- This is the pivot hub of a swinging arm that carries two load rollers inside a pallet truck's fork.
- Datum: middle of the pivot axis.
- It turns through 59 degrees on a fixed 20 mm pin, in two wrapped bushes of 23 mm outside diameter and 25 mm length.
- Fixed bosses face its ends at 70 mm each side of the middle.
- Two lever plates are welded on, 10.5 to 20.5 mm from the middle each side, and two roller plates at 57.5 to 69.5 mm. Their holes will follow the tube.
- Worst load: 18 kN along the fork on the levers and 5 kN up from the rollers. The levers pass 650 N m to the roller plates.
- The axis comes down to 30 mm above the floor, and 9 mm must stay clear.
- With the forks up, the 16 mm shank of the push rod's eye passes over the tube between the levers. Its underside is then 20.8 mm from the axis.
- Yearly need: 400.

Floor clearance allows a radius of 21 mm and the rod eye's shank 20.8 mm, so I take tube of 40 mm outside diameter. It clears the shank by 0.8 mm. With the 23 mm bore for the bushes, the wall is 8.5 mm.

Torque and bending both load that wall. Each half of the tube passes 325 N m from lever to roller plate, which gives about 29 MPa of shear. Even if one roller plate took it all, it would be 58 MPa. Between levers and bushes, 9 kN × 41.5 mm bends the tube by about 67 MPa. S355 carries that and welds readily.

The two forces add up to 18.7 kN on the pin, or about 19 MPa on the bushes' projected area.

The length is 139 mm: 0.5 mm of play at each boss for what welding leaves. The tube is sawn and turned, and reamed right through after the four plates are welded on, so that both bushes lie in line. Small chamfers at the ends lead them in.

The part in build123d (millimetres):

```python
"""Arm tube. Its axis is z and one end lies at z = 0; the brief's datum, the middle, is at z = 69.5."""

import math
from build123d import *

END_PLAY = 1  # along a pin, for what bending and welding leave
FORK_W = 170
FORK_T = 5
BOSS_T = 10
BOSS_X = FORK_W / 2 - FORK_T - BOSS_T / 2
ARM_TUBE_D = 40
ARM_TUBE_L = 2 * BOSS_X - BOSS_T - END_PLAY
ARM_BUSH_D = 23


def polar(radius, angle, centre=(0, 0)):
    return (centre[0] + radius * math.cos(math.radians(angle)), centre[1] + radius * math.sin(math.radians(angle)))


def heading(a, b):
    return math.degrees(math.atan2(b[1] - a[1], b[0] - a[0]))


def turn_at(path, k):
    """The angle by which a path turns to the left at its corner k."""
    a, b, c = path[k - 1], path[k], path[(k + 1) % len(path)]
    return (heading(b, c) - heading(a, b) + 180) % 360 - 180


def rounded_corner(path, k):
    """Start, middle and end of the arc at corner k."""
    p, turn = path[k], turn_at(path, k)
    way, half = heading(path[k - 1], p), math.radians(abs(turn) / 2)
    reach, sag = p[2] * math.tan(half), p[2] * (1 / math.cos(half) - 1)
    return polar(-reach, way, p), polar(sag, way + turn / 2 + math.copysign(90, turn), p), polar(reach, way + turn, p)


class Outline(BaseSketchObject):
    """A polygon; a corner with a third number is rounded to that radius."""

    def __init__(self, *corners, mode=Mode.ADD):
        arcs = [rounded_corner(corners, k) if len(p) > 2 else (p,) for k, p in enumerate(corners)]
        edges = []
        for arc, following in zip(arcs, arcs[1:] + arcs[:1]):
            if len(arc) == 3:
                edges.append(Edge.make_three_point_arc(*arc))
            edges.append(Edge.make_line(arc[-1], following[0]))
        face = Face(Wire(edges))
        super().__init__(face if face.normal_at().Z > 0 else -face, mode=mode)


def turned(*profile):
    """A round piece about z from its half section, as (diameter, z)."""
    with BuildPart() as piece:
        with BuildSketch(Plane.XZ):
            Outline(*[(p[0] / 2, *p[1:]) for p in profile])
        revolve(axis=Axis.Z)
    return piece.part


def sleeve(outside, inside, length, edge=0.5, lead_in=True):
    """The half section of a sleeve with broken edges."""
    end = [*([(inside, edge), (inside + 2 * edge, 0)] if lead_in else [(inside, 0)]), (outside - 2 * edge, 0), (outside, edge)]
    return end + [(d, length - z) for d, z in reversed(end)]


result = turned(*sleeve(ARM_TUBE_D, ARM_BUSH_D, ARM_TUBE_L))
```
